Please design the upper shell of a desktop sound card, 200,000 a year. Wrists rest on its front edge, and no fastener may show in its outer faces.

Datum: case centre, x right, y rearward, z from the floor's upper face.

- Keys, 9 x 5 mm, at x ±8.4, ±25.2, ±42, ±58.8; y −16.5, −28.5, −40.5. Their shoulders, at z 23.7, must be held in.
- Bushes, 7 mm, up to z 25.6, at (±41.2, 31.3), (±26.7, 5.5), (±55.6, 5.5). They place the shell. Their knobs, 25 mm (first pair) and 12.6 mm, turn 300° and need scales.
- Fader levers, 1.2 x 4 mm, at x ±8.4, y 19.4 ±10; caps 8.5 mm wide, also read by scales.
- Window, 38 x 7.5 mm, round-ended, at (0, −4.8).
- Floor: M3 screws from below at (±71.5, ±42); front lip, 132 mm wide, at y −55.9; rear wall to y 57, z 23.7.
- Board, 132 mm wide, already fitted.

At this volume a progressive die pays, so the shell is one piece of 0.8 mm DC01 steel, powder-coated. It is 155 x 114 x 25 mm.

The front rolls down at 9 mm radius for the wrists, between the sides. A 0.8 mm pinhole ends each side fold, and the coat closes the 0.1 mm corner seams.

Inward flanges carry tapped M3 collars, so the screws stay out of the outer faces. The flanges end at x ±67.9, so they pass the board with 1.9 mm a side.

The bush holes are 7.4 mm, close enough to place the shell. Key holes leave 0.3 mm a side, and the sheet lies 0.5 mm over the keys' shoulders. The fader slots, 2.3 x 28 mm, leave 2 mm beyond the levers' travel.

Thirteen dots round each knob, at 23° steps over the middle 276° of its turn, and ticks beside each slot are coined 0.2 mm deep. White ink wiped into them survives fingers better than print on the surface.

The model, in CadQuery:

```python
"""Cover."""

import math

import cadquery as cq

SEAM = 0.3
WIDTH, DEPTH, HEIGHT = 155, 114, 25
COVER_T, COVER_BEND = 0.8, 0.4  # sheet and inside radius
FOLD = COVER_BEND + COVER_T
FRONT_R, CORNER_SEAM = 9, 0.1  # the rounded front lies between the sides, which follow its curve; the powder coat closes the seams
FRONT_W = WIDTH - 2 * (COVER_T + CORNER_SEAM)
BROW_Y = -DEPTH / 2 + FRONT_R  # where the top starts to round
RELIEF_D = 0.8  # pinhole at the end of each side fold
FLANGE_W, FLANGE_SHORT = 9.6, 2  # inward flanges, which stop short of the front and the rear wall
THREAD, COLLAR_H = 3, 1  # M3 collars, drawn up from the flanges and tapped in the die
CASE_SCREWS = [(x, y) for x in (-71.5, 71.5) for y in (-42, 42)]
BASE_FRONT = -DEPTH / 2 + COVER_T + SEAM
LARGE_RING = 14.7
SMALL_RING = 8
LARGE_X, LARGE_Y, SMALL_OUT, SMALL_IN, SMALL_Y = 41.2, 31.3, 55.6, 26.7, 5.5
LARGE_KNOBS = {"mic": (-LARGE_X, LARGE_Y, 40), "reverb": (LARGE_X, LARGE_Y, -135)}
SMALL_KNOBS = {"music": (-SMALL_OUT, SMALL_Y, 140), "monitor": (-SMALL_IN, SMALL_Y, -135),
               "treble": (SMALL_IN, SMALL_Y, 95), "bass": (SMALL_OUT, SMALL_Y, 0)}
KNOBS = LARGE_KNOBS | SMALL_KNOBS
SHAFT_HOLE = 7.4  # the 7 mm bushes stand in these holes, and so place the cover on the board
DOTS, DOT_STEP, DOT_D, MARK_DEEP = 13, 23, 1, 0.2  # knobs and faders are read by these marks: coined, to hold white ink wiped in over the coat
FADER_X, FADER_Y = 8.4, 19.4
FADERS = {"record": (-FADER_X, 6), "effects": (FADER_X, -8)}
SLOT_W, SLOT_L = 2.3, 28
SCALE_X, TICKS, TICK_STEP, TICK_L, LINE_W = 4.8, 9, 2.7, 1.4, 0.4
SCALE_L = (TICKS - 1) * TICK_STEP + LINE_W
KEY_PITCH, ROW_PITCH, RED_Y = 16.8, 12, -16.5
KEY_XS = [(k - 3.5) * KEY_PITCH for k in range(8)]
ROW_YS = [RED_Y - k * ROW_PITCH for k in range(3)]
KEYS = [(x, y) for y in ROW_YS for x in KEY_XS]
KEY_W = 9
KEY_D = 5
KEY_PLAY, KEY_HOLE_R = 0.3, 0.4
WINDOW_L = 38.5
WINDOW_W = 8
WINDOW_Y = -4.8
DIAL_DOTS = [(x - ring * math.sin(math.radians((k - DOTS // 2) * DOT_STEP)),
              y + ring * math.cos(math.radians((k - DOTS // 2) * DOT_STEP)))
             for knobs, ring in ((LARGE_KNOBS, LARGE_RING), (SMALL_KNOBS, SMALL_RING))
             for x, y, _ in knobs.values() for k in range(DOTS)]
SCALES = [(x + side * SCALE_X, side) for x, _ in FADERS.values() for side in (-1, 1)]

# top, sides and flanges
cover = (
    cq.Workplane("XY")
    .box(WIDTH, DEPTH, HEIGHT, centered=(True, True, False))
    .edges("|Y").fillet(FOLD)
    .faces("|Y").shell(-COVER_T)
    .cut(cq.Workplane("XY").box(WIDTH - 2 * FLANGE_W, 2 * DEPTH, 2 * FOLD))
)

# outline of the sides
side_outline = (
    cq.Workplane("YZ")
    .moveTo(-DEPTH / 2, FOLD)
    .lineTo(-DEPTH / 2, HEIGHT - FRONT_R)
    .radiusArc((BROW_Y - math.sqrt(FRONT_R**2 - (FRONT_R - FOLD)**2), HEIGHT - FOLD), FRONT_R)
    .lineTo(BROW_Y, HEIGHT - FOLD)  # from the fold's foot the edge runs level to the curve: room for a punch
    .lineTo(BROW_Y, HEIGHT)
    .lineTo(DEPTH / 2, HEIGHT)
    .lineTo(DEPTH / 2, FOLD)
    .lineTo(DEPTH / 2 - FLANGE_SHORT, FOLD)  # the lower fold ends with its flange
    .lineTo(DEPTH / 2 - FLANGE_SHORT, 0)
    .lineTo(BASE_FRONT, 0)
    .lineTo(BASE_FRONT, FOLD)
    .close()
    .extrude(WIDTH, both=True)
)
cover = cover.intersect(side_outline)

front = (
    cq.Workplane("YZ")
    .moveTo(-DEPTH / 2, 0)
    .lineTo(-DEPTH / 2, HEIGHT - FRONT_R)
    .radiusArc((BROW_Y, HEIGHT), FRONT_R)
    .lineTo(BROW_Y, HEIGHT - COVER_T)
    .radiusArc((COVER_T - DEPTH / 2, HEIGHT - FRONT_R), -(FRONT_R - COVER_T))
    .lineTo(COVER_T - DEPTH / 2, 0)
    .close()
    .extrude(FRONT_W / 2, both=True)
)
cover = cover.union(front)

top = cq.Workplane("XY", origin=(0, 0, HEIGHT))

# reliefs
cover = cover.cut(
    top.pushPoints([(x, BROW_Y - RELIEF_D / 2) for x in (-FRONT_W / 2, FRONT_W / 2)])
    .circle(RELIEF_D / 2).extrude(-FOLD)
)

screws = cq.Workplane("XY").pushPoints(CASE_SCREWS)
cover = (
    cover
    .union(screws.circle((THREAD + COVER_T) / 2).extrude(COVER_T + COLLAR_H))
    .cut(screws.circle(THREAD / 2).extrude(COVER_T + COLLAR_H))
)

key_holes = (
    top.pushPoints(KEYS)
    .rect(KEY_W + 2 * KEY_PLAY, KEY_D + 2 * KEY_PLAY)
    .extrude(-COVER_T)
    .edges("|Z").fillet(KEY_HOLE_R)
)
shaft_holes = (
    top.pushPoints([(x, y) for x, y, _ in KNOBS.values()])
    .circle(SHAFT_HOLE / 2)
    .extrude(-COVER_T)
)
fader_slots = (
    top.pushPoints([(x, FADER_Y) for x, _ in FADERS.values()])
    .rect(SLOT_W, SLOT_L)
    .extrude(-COVER_T)
    .edges("|Z").fillet(COVER_T / 2)
)
window = top.center(0, WINDOW_Y).slot2D(WINDOW_L, WINDOW_W).extrude(-COVER_T)
cover = cover.cut(key_holes).cut(shaft_holes).cut(fader_slots).cut(window)

# dials and scales
dots = top.pushPoints(DIAL_DOTS).circle(DOT_D / 2).extrude(-MARK_DEEP)
lines = (
    top.pushPoints([(x - side * (TICK_L - LINE_W) / 2, FADER_Y) for x, side in SCALES])
    .rect(LINE_W, SCALE_L)
    .extrude(-MARK_DEEP)
)
ticks = (
    top.pushPoints([(x, FADER_Y + (k - TICKS // 2) * TICK_STEP) for x, _ in SCALES for k in range(TICKS)])
    .rect(TICK_L, LINE_W)
    .extrude(-MARK_DEEP)
)
cover = cover.cut(dots).cut(lines).cut(ticks)

result = cover
```
